The drive box of an indoor circuit breaker, built 2,000 times a year, needs a roof that ties its walls together, seats the upper edge of the front cover and carries control wiring. With x from the middle, y rearward from the cover's face and z up from the mounting face, it rests on side walls with outer faces at x ±302 and tops at z 439.5, meets the back wall at y 161, and backs the cover at y 1.5 down to z 415 and under its lip at z 443.5. It also takes two M6 cover posts at (±32, 20), two rail feet with M4 screws at x -174 ±8 and -45 ±8, y 62, a 30 mm cable grommet at (106, 32), its hood's 3.5 mm screws at (129, 32 ±13), and two M12 cable ends at (136, 116) and (159, 116), which together pull or push with 136 N at most.

The roof joins three walls and holds only light fittings, so one piece of 4 mm mild steel S235 is enough. It is laser-cut, bent once, welded to the walls and powder-coated with them.

Its front edge spans 596 mm between the side walls. I fold it down by 28.5 mm, which stiffens it and gives the cover a flat seat.

In 4 mm an M4 thread gets 4/0.7 = 5.7 turns, so the rail feet screw straight into the sheet. The cover posts get 8 mm holes for M6 weld nuts, because a loose nut would be hard to hold behind the fold. The hood's screws come from below through 4 mm holes and cut their own thread in the hood. The cable ends pass through 12.5 mm holes and are clamped by nuts. The grommet gets a 30 mm hole, and there is one more, of 10 mm, at (-229, 90).

CAD program (FreeCAD, mm):

```python
"""Top plate. Its upper face is at z = 0, which is 443.5 above the mounting face; x and y are as in the brief."""

from math import cos, radians, sin

import FreeCAD as App
import Part
from FreeCAD import Vector


def polar(centre, radius, angle):
    return (centre[0] + radius * cos(radians(angle)), centre[1] + radius * sin(radians(angle)))


WELD_NUTS = {6: (11, 5, 8), 8: (14, 6.5, 10.5), 12: (19, 10, 14.8)}  # DIN 929: flats, height, hole in the sheet
SIDES = (-1, 1)
WIDTH = 604
HEIGHT = 445
SHEET, SHEET_BEND = 4, 4  # the cut edges of frame and cover are brushed to R0.3 in the flat, and drawn square
COVER_T = 1.5
HALF = WIDTH / 2
TOP = HEIGHT - COVER_T
WALL_Y = 161
BROW_Z = 415
ROOF_HOLE_AT = (-229, 90)
POSTS = [(s * 32, 20) for s in SIDES]
FERRULES_X = (136, 159)
FERRULE_Y = 116
RAIL_FEET_X = (-174, -45)
RAIL_FOOT_Y = 62
RAIL_FOOT_HOLES = [(s * 8, 0) for s in SIDES]
RAIL_FOOT_SCREWS = [(x + u, RAIL_FOOT_Y + v) for x in RAIL_FEET_X for u, v in RAIL_FOOT_HOLES]
CONDUIT_Y = 32
LOOM_HOLE_X = 106
LOOM_HOLE_D = 30
ELBOW_SCREWS = [(129, CONDUIT_Y + s * 13) for s in SIDES]


def folded():
    """Section of bent sheet."""
    bend = (COVER_T + SHEET + SHEET_BEND, -SHEET - SHEET_BEND)
    low = BROW_Z - TOP
    outer = [polar(bend, SHEET_BEND + SHEET, a) for a in (90, 135, 180)]
    inner = [polar(bend, SHEET_BEND, a) for a in (180, 135, 90)]
    o1, o2, o3 = [Vector(-HALF, y, z) for y, z in outer]
    i1, i2, i3 = [Vector(-HALF, y, z) for y, z in inner]
    wall_top = Vector(-HALF, WALL_Y, 0)
    wall_bottom = Vector(-HALF, WALL_Y, -SHEET)
    brow_front = Vector(-HALF, COVER_T, low)
    brow_back = Vector(-HALF, COVER_T + SHEET, low)
    edges = [
        Part.LineSegment(wall_top, o1).toShape(),
        Part.Arc(o1, o2, o3).toShape(),
        Part.LineSegment(o3, brow_front).toShape(),
        Part.LineSegment(brow_front, brow_back).toShape(),
        Part.LineSegment(brow_back, i1).toShape(),
        Part.Arc(i1, i2, i3).toShape(),
        Part.LineSegment(i3, wall_bottom).toShape(),
        Part.LineSegment(wall_bottom, wall_top).toShape(),
    ]
    return Part.Face(Part.Wire(edges))


def holes(piece, d, *places):
    """The piece with vertical holes through its flat top."""
    return piece.cut([Part.makeCylinder(d / 2, SHEET + 2, Vector(x, y, -SHEET - 1)) for x, y in places])


plate = folded().extrude(Vector(WIDTH, 0, 0))
plate = holes(plate, WELD_NUTS[6][2], *POSTS)
plate = holes(plate, LOOM_HOLE_D, (LOOM_HOLE_X, CONDUIT_Y))
plate = holes(plate, 4, *ELBOW_SCREWS, *RAIL_FOOT_SCREWS)
plate = holes(plate, 10, ROOF_HOLE_AT)
plate = holes(plate, 12.5, *[(x, FERRULE_Y) for x in FERRULES_X])

result = plate
Part.show(result)
```
